1,200 feet a year, please, for the skids of a spraying drone. Each goes round a painted tube of 25 mm diameter, at a place where it runs level and straight for 52 mm between two bends of 50 mm radius. The tube's end is free until the skid is built in, so a foot can be slid along from there, past two bends.

The craft takes off at 97 kg, and a hard landing at 3 g puts about 715 N on each foot. It lands on concrete, gravel and wet trailer boards and must not slide about on them. The paint should stay at least 10 mm off the ground. The foot has to stay put without marking the tube. Expect sun, mud, crop chemicals and a hose every evening.

A thick rubber sleeve does the job with no fastener. Its bore is 24.2 mm, so it is stretched by 3% on the 25 mm tube and grips by itself, yet it can be worked past the bends with soapy water. EPDM stands sun, water and most spray mixtures.

The outside is 54 mm across, which keeps the tube 14.5 mm off the ground until weight comes on it. In rubber of 60 to 70 Shore A, the 715 N of a hard landing put about 1.1 MPa on the ribs and squash the foot by about 3.5 mm, so the paint stays about 11 mm up. A foot of 48 mm would start with 11.5 mm, give by about 3 mm and let the paint down to about 8.5 mm, 1.5 mm short of what is asked. At 36 mm long it fits the 52 mm straight with room at both ends.

Three ribs run round it, with grooves 6 mm deep between them. They flatten first in a landing, which softens the blow, and their edges bite on wet boards. Because the foot is round, it needs no turning to face the ground, and a worn one can be turned to a fresh side. It is pressed in a two-part mould round a core pin.

CAD program (build123d, mm):

```python
"""Foot."""

from functools import cache
from build123d import *

FOOT_D = 54  # keeps the paint 10 mm off the ground in a hard landing
FOOT_L = 36
FOOT_BORE = 24.2


def outline(points):
    """A face through (x, y) corners; a third number rounds that corner."""
    turning = sum(a[0] * b[1] - a[1] * b[0] for a, b in zip(points, [*points[1:], points[0]]))
    with BuildSketch() as face:
        Polygon(*[tuple(p[:2]) for p in points][:: 1 if turning > 0 else -1], align=None)
        for x, y, radius in (p for p in points if len(p) > 2):
            fillet(face.vertices().sort_by_distance((x, y, 0))[0], radius)
    return face.sketch


def turned(profile):
    """Revolves (radius, z) corners about Z, on the piece being built."""
    with BuildSketch(Plane.XZ) as section:
        add(outline(profile))
    revolve(section.sketch, axis=Axis.Z)


@cache
def make_foot():
    r, half = FOOT_D / 2, FOOT_L / 2
    ribs = [p for z in (-13, 0, 13) for p in ((r - 6, z - 5), (r, z - 3.5, 2.5), (r, z + 3.5, 2.5), (r - 6, z + 5))]
    with BuildPart() as foot:
        turned([(FOOT_BORE / 2, -half), *ribs, (FOOT_BORE / 2, half)])
    return foot.part


result = make_foot()
```
